An operator in wet gloves opens a seed hopper by turning its round lid through 60° and lifting it off. The handle sits on the lid's flat top, 138 mm across and 2.7 mm thick, and is held from below by two 2.9 x 9.5 mm thread-forming screws at 55 mm to one side of the centre and 35 mm to the other. Allow for 5 N m of twist, sun and fertiliser dust; 4,000 a year.

Fingers need something to hook under and a long lever to turn, so this is a bow across the lid, 110 mm long and 33 mm high, with up to 25 mm clear beneath. A gloved finger is about 20 mm thick, so a flatter bow with 13 mm clear would shut it out by 7 mm. The long limb climbs steeply from its foot, which leaves those 20 mm free over a length of about 40 mm, enough for two fingers. Over the 90 mm between the screws, 5 N m is only 56 N at each. Pushed at the span, 29 mm up, that tips a foot with 1.6 N m: about 7 MPa across the limb's flanges, and 180 N on the screw or about 4 MPa round its thread, which unfilled PP carries. It also shrugs off fertiliser, but sun turns it brittle, so it must be a UV-stabilised grade.

A solid bow 18 mm wide would sink and take long to cool. I hollow it from both sides to an I-section with a 2.4 mm web and flanges of about 2.3 mm at the crown, which thicken along the long limb to about 3.5 mm where it meets its foot. The mould parts along the web, with 1 degree of draft each way.

Small posts thicken the web round the screws. Their 2.4 mm holes lie across the mould's opening and need pins on a slide. They are 7.8 mm deep; the screws reach 6.8 mm past the lid, so they don't bottom.

The part in CadQuery (millimetres):

```python
"""Lid handle. A ribbed bow; y is up from the lid, z across it."""

import math
import cadquery as cq

PILOT = 2.4  # for 2.9 mm thread-forming screws
HANDLE_SCREWS = [(-55, 0), (35, 0)]
HANDLE_PILOT = 7.8


def outline(points, z=0):
    """A closed wire at height z through corners (x, y) or (x, y, radius)."""
    wp = cq.Workplane("XY", origin=(0, 0, z))
    for i, here in enumerate(points):
        corner = cq.Vector(here[0], here[1], 0)
        start = corner
        if len(here) == 3:
            before, after = points[i - 1], points[(i + 1) % len(points)]
            a, b = ((cq.Vector(p[0], p[1], 0) - corner).normalized() for p in (before, after))
            half = math.acos(a.dot(b)) / 2
            reach = here[2] / math.tan(half)
            start = corner + a * reach
            middle = corner + (a + b).normalized() * (here[2] / math.sin(half) - here[2])
            end = corner + b * reach
        wp = wp.lineTo(start.x, start.y) if i else wp.moveTo(start.x, start.y)
        if len(here) == 3:
            wp = wp.threePointArc((middle.x, middle.y), (end.x, end.y))
    return wp.close()


def oblong(w, h, r, at=(0, 0)):
    """The corners of a rectangle."""
    return [(at[0] + i * w / 2, at[1] + j * h / 2, r) for i, j in ((-1, -1), (1, -1), (1, 1), (-1, 1))]


bow = [(-64, 0), (-48, 0), (-44, 2), (-10, 25, 20), (22, 25, 6), (30, 0), (46, 0), (26, 33, 10), (-13, 33, 30), (-50, 11.2, 10), (-64, 8.5, 3)]  # room for two gloved fingers
pockets = [
    [(-49, 3, 0.8), (-10.7, 27.3, 22), (23.7, 27.3, 8), (31.7, 2.3, 0.8), (41, 2.3, 0.8), (24.7, 30.7, 8), (-12.4, 30.7, 28), (-49, 7.8, 0.8)],
    oblong(10, 4, 0.8, (HANDLE_SCREWS[0][0] - 1, 4.3)),
]

handle = outline(bow).extrude(9, taper=1).mirror("XY", union=True)
for points in pockets:
    pocket = outline(points, -9).extrude(9 - 1.2, taper=1)
    handle = handle.cut(pocket).cut(pocket.mirror("XY"))

for x, _ in HANDLE_SCREWS:
    handle = handle.union(cq.Workplane("XY", origin=(x, 5, 0)).box(6, 8, 5.6))

pilots = cq.Workplane("XZ").pushPoints(HANDLE_SCREWS).circle(PILOT / 2).extrude(-HANDLE_PILOT)
handle = handle.cut(pilots)

result = handle
```
